In a toggle clamp, links push on a lever and a two-cheeked arm grips the sheet. The shaft turns the one into the other, through up to 110°.

Measured from the middle plane, on the shaft's axis:
- Needle bearings with a 25 mm bore, sealed at their outer ends, sit from 11 to 25 mm on each side and run directly on the shaft.
- The cavity between them is 19 mm wide. The shaft leaves it through a sharp-edged 25.5 mm hole in each wall.
- Two links, 10.3 mm apart, hold a hardened 10 mm pin, 26 mm from the axis. The pin turns in the lever.
- The arm's cheeks lie from 26 to 36 mm on each side, and clamp round a 16 mm square with one corner in line with the lever.
- Torque: 121 N m at each grip, and 600 N m when the jaw is prised.
- Packed with grease for life.
- 24 a year.

Needles run on the journals and a pin turns in the eye, so both surfaces must be hard. O1 hardens through. The shaft is milled from both ends, hardened, and ground on journals and eye.

Lever and shaft are one piece, so no key or press fit has to carry 600 N m. The lever stands in the middle and each square takes half: 300 N m on 16 mm is about 350 MPa of shear.

The lever's blade is 10 mm thick, to fit between the links. The eye has a radius of 8.5 mm round a 10.04 mm hole, which leaves 3.5 mm on each side. 600 N m at 26 mm is 23 kN, which the pin presses onto 10 x 10 mm of the eye with 230 MPa.

A 27.5 mm hub, 18.7 mm long, keeps the shaft central in the cavity, with 0.15 mm between the flat faces at each end. The journals are 24.97 mm. The square's corners fit inside that diameter, so the bearings slide on over them. Fillets of 0.5 mm ease the shoulders at the lever and at the squares.

The fillets at the hub's ends are only 0.2 mm, and reach a diameter of 25.37 mm. At 0.5 mm they would reach 25.97 mm, and meet the edges of the 25.5 mm holes after 0.09 mm, before the flat faces touch. Each journal ends in a 0.5 mm chamfer, on the 0.5 mm that stands out of its bearing, because a sharp edge can cut the bearing's seal on the way in.

The part in CadQuery (millimetres):

```python
"""Output shaft."""

from math import sqrt
import cadquery as cq

LEAD_IN = 0.5
HEAD_HALF = 25
LEVER = 26
LEVER_R = 14.5
TOGGLE_PIN = 10
PIN_PLAY = 0.04
EYE_R = 8.5
BLADE = 10
SIDE_PLAY = 0.15
ROOM_HALF = 9.5
HUB = 27.5
JOURNAL = 25
JOURNAL_PLAY = 0.03
SQUARE = 16
SQUARE_R = 2.4
SHAFT_FILLET = 0.5
HUB_FILLET = 0.2  # stays inside the 25.5 mm holes of the housing
ARM_HALF = 36


def ring(z, reach):
    """Selects the edges at height z that lie wholly within reach of the axis."""
    return cq.selectors.BoxSelector(
        (-reach, -reach, z - 0.01), (reach, reach, z + 0.01), boundingbox=True
    )


journal, hub, end = (JOURNAL - JOURNAL_PLAY) / 2, ROOM_HALF - SIDE_PLAY, HEAD_HALF + LEAD_IN

# the lever
lean = (LEVER_R - EYE_R) / LEVER
x, y = sqrt(1 - lean**2), -lean
lever = (
    cq.Workplane("XY", origin=(0, 0, -BLADE / 2))
    .moveTo(-LEVER_R * x, LEVER_R * y)
    .lineTo(-EYE_R * x, EYE_R * y - LEVER)
    .threePointArc((0, -LEVER - EYE_R), (EYE_R * x, EYE_R * y - LEVER))
    .lineTo(LEVER_R * x, LEVER_R * y)
    .threePointArc((0, LEVER_R), (-LEVER_R * x, LEVER_R * y))
    .close()
    .extrude(BLADE)
    .faces(">Z")
    .workplane(origin=(0, -LEVER, 0))
    .hole(TOGGLE_PIN + PIN_PLAY)
    .faces(">Z")
    .edges(cq.selectors.RadiusNthSelector(0))
    .chamfer(LEAD_IN)
)

journals = (
    cq.Workplane("XY")
    .cylinder(2 * end, journal)
    .faces("<Z or >Z")
    .edges()
    .chamfer(LEAD_IN)  # the journals' ends pass the bearings' seals
)

square = (
    cq.Workplane("XY")
    .box(SQUARE, SQUARE, 2 * ARM_HALF)
    .edges("|Z")
    .fillet(SQUARE_R)
    .rotate((0, 0, 0), (0, 0, 1), 45)
)

shaft = (
    lever
    .union(cq.Workplane("XY").cylinder(2 * hub, HUB / 2))
    .union(journals)
    .union(square)
)

for z, reach, r in (
    (BLADE / 2, HUB / 2 + 0.2, SHAFT_FILLET),
    (hub, journal + 0.2, HUB_FILLET),
    (end, journal - LEAD_IN - 0.2, SHAFT_FILLET),
):
    shaft = shaft.edges(ring(z, reach) + ring(-z, reach)).fillet(r)

result = shaft
```
